- Leads from the side of a sprayer drone's polyethylene tank up to a screw cap, so the tank can be filled from above.
- Datum: centre of the tank neck's end face. The neck is horizontal, 82 mm outside, with a 1.5 mm wall.
- The joint to the neck is permanent and must not leak.
- The mouth is level, 94 mm above the datum, its axis 60 mm ahead of it.
- Cap: internal thread for 48 mm over the crests, 5 mm pitch, two turns. Its gasket seals on the rim of a 44 mm spout. Its flange is 82 mm across and comes down to 31 mm below the mouth.
- Spray chemicals, sun, knocks from cans.
- 500 a year.

It has to weld to the tank, so it is HDPE too, joined on a hot plate. A hollow bend with a wide belly and a narrow spout can't be cored simply. Rotational moulding makes it hollow in a cheap two-part mould, which suits 500 a year. The mould splits in the plane of the bend, and both ends are then milled open and flat.

The wall is 3 mm, thicker than the neck, because cans knock against it. But a hot plate needs equal walls for a tight joint, and the full 3 mm would be twice the neck's 1.5 mm. So the milled end is also bored to the neck's inside, 79 mm, 2 mm deep, and slopes from there at 45 degrees to the full wall. The duct starts at the neck's 82 mm, narrows to 76 mm and turns up on a 44 mm radius. It then steps in to the 44 mm spout, with a 38 mm bore.

That step slopes from 51 to 60 mm above the datum, so it stays under the cap's flange, which comes down to 63 mm. The thread is 2 mm high with 30 degree flanks, and is moulded in.

The part in FreeCAD (millimetres):

```python
"""Filler elbow."""

import math
import FreeCAD as App
import Part
from FreeCAD import Vector

ELBOW_WALL = 3
NECK_D, NECK_WALL = 82, 1.5
WELD_DEPTH = 2  # the end is bored so deep to the neck's wall, for the hot plate
ELBOW_D, ELBOW_BEND, ELBOW_REACH = 76, 44, 60  # about the end of the tank's neck
FILLER_D, FILLER_SHOULDER, FILLER_TOP = 44, 60, 94
FILLER_PITCH, FILLER_TURNS, FILLER_THREAD = 5, 2, 18.5  # the thread starts so far under the mouth
THREAD_DEPTH = 2
THREAD_CREST = 0.9
THREAD_FLANK = 30

ORIGIN = Vector(0, 0, 0)
X, Y, Z = Vector(1, 0, 0), Vector(0, 1, 0), Vector(0, 0, 1)


def both_sides(half):
    """A closed anticlockwise outline from the points on its +y side."""
    return [(x, -y) for x, y in half] + [(x, y) for x, y in reversed(half) if y]


def reducer(wide, narrow, heights, inset):
    """A round duct along z that narrows between the middle two of its four heights, inset from its outside."""
    start, low, high, end = heights
    slope = math.atan2(wide - narrow, high - low)  # from the duct's axis
    half = math.tan(slope / 2)
    along = Vector(-math.sin(slope), 0, math.cos(slope))
    bisector = Vector(math.cos(slope / 2), 0, math.sin(slope / 2))

    # the corners of the inset outline, and the radii that round them
    lower = Vector(wide - inset, 0, low - inset * half)
    upper = Vector(narrow - inset, 0, high - inset * half)
    r_lower, r_upper = 7 - inset, 7 + inset

    a = lower - Z * (r_lower * half)
    b = lower + along * (r_lower * half)
    c = upper - along * (r_upper * half)
    d = upper + Z * (r_upper * half)
    ab = a - X * r_lower + bisector * r_lower
    cd = d + X * r_upper - bisector * r_upper

    bottom, top = Vector(0, 0, start), Vector(0, 0, end)
    bottom_rim, top_rim = Vector(lower.x, 0, start), Vector(upper.x, 0, end)
    side = Part.Wire([
        Part.LineSegment(bottom, bottom_rim).toShape(),
        Part.LineSegment(bottom_rim, a).toShape(),
        Part.Arc(a, ab, b).toShape(),
        Part.LineSegment(b, c).toShape(),
        Part.Arc(c, cd, d).toShape(),
        Part.LineSegment(d, top_rim).toShape(),
        Part.LineSegment(top_rim, top).toShape(),
        Part.LineSegment(top, bottom).toShape(),
    ])
    return Part.Face(side).revolve(ORIGIN, Z, 360)


def ridge(root, crest, start, half_turns):
    """A right-handed trapezoidal thread that stands out from the radius root; it starts on +y."""
    base = crest / 2 + (THREAD_DEPTH + 0.3) * math.tan(math.radians(THREAD_FLANK))
    path = Part.makeHelix(FILLER_PITCH, FILLER_PITCH / 2, root)
    points = [Vector(x, 0, z) for x, z in both_sides(((root - 0.3, base), (root + THREAD_DEPTH, crest / 2)))]
    profile = Part.makePolygon(points + points[:1])
    half_turn = path.makePipeShell([profile], True, True)
    turns = [
        half_turn.rotated(ORIGIN, Z, 90 + 180 * k).translated(Vector(0, 0, start + k * FILLER_PITCH / 2))
        for k in half_turns
    ]
    return turns[0].multiFuse(turns[1:]).removeSplitter()


def elbow_form(inset, past=0):
    """The filler elbow as a solid, inset from its outside; at the origin it is butt-welded to the tank's neck on a hot plate."""
    r, start = ELBOW_D / 2 - inset, ELBOW_REACH - ELBOW_BEND
    mouth = reducer(NECK_D / 2, ELBOW_D / 2, (-past, start - 14, start - 3, start), inset)
    filler = reducer(ELBOW_D / 2, FILLER_D / 2, (ELBOW_BEND, FILLER_SHOULDER - 9, FILLER_SHOULDER, FILLER_TOP + past), inset)
    circle = Part.makeCircle(r, Vector(0, -start, 0), Vector(0, -1, 0))
    bend = Part.Face(Part.Wire(circle)).revolve(Vector(0, -start, ELBOW_BEND), Vector(-1, 0, 0), 90)

    reach = Vector(0, -ELBOW_REACH, 0)
    form = mouth.rotated(ORIGIN, X, 90).fuse(bend).removeSplitter()
    form = form.fuse(filler.translated(reach)).removeSplitter()
    if not inset:
        helix = ridge(FILLER_D / 2, THREAD_CREST, FILLER_TOP - FILLER_THREAD, range(2 * FILLER_TURNS))
        form = form.fuse(helix.translated(reach)).removeSplitter()
    return form


outside, inside = elbow_form(0), elbow_form(ELBOW_WALL, 2)

r, deep = NECK_D / 2 - NECK_WALL, WELD_DEPTH + ELBOW_WALL
outline = Part.makePolygon([
    Vector(0, -deep, 0),
    Vector(r - ELBOW_WALL, -deep, 0),
    Vector(r, -WELD_DEPTH, 0),
    Vector(r, 1, 0),
    Vector(0, 1, 0),
    Vector(0, -deep, 0),
])
bore = Part.Face(outline).revolve(ORIGIN, Y, 360)  # bore at the weld, sloped at 45 degrees to the full wall

result = outside.cut(inside).cut(bore).removeSplitter()
Part.show(result)
```
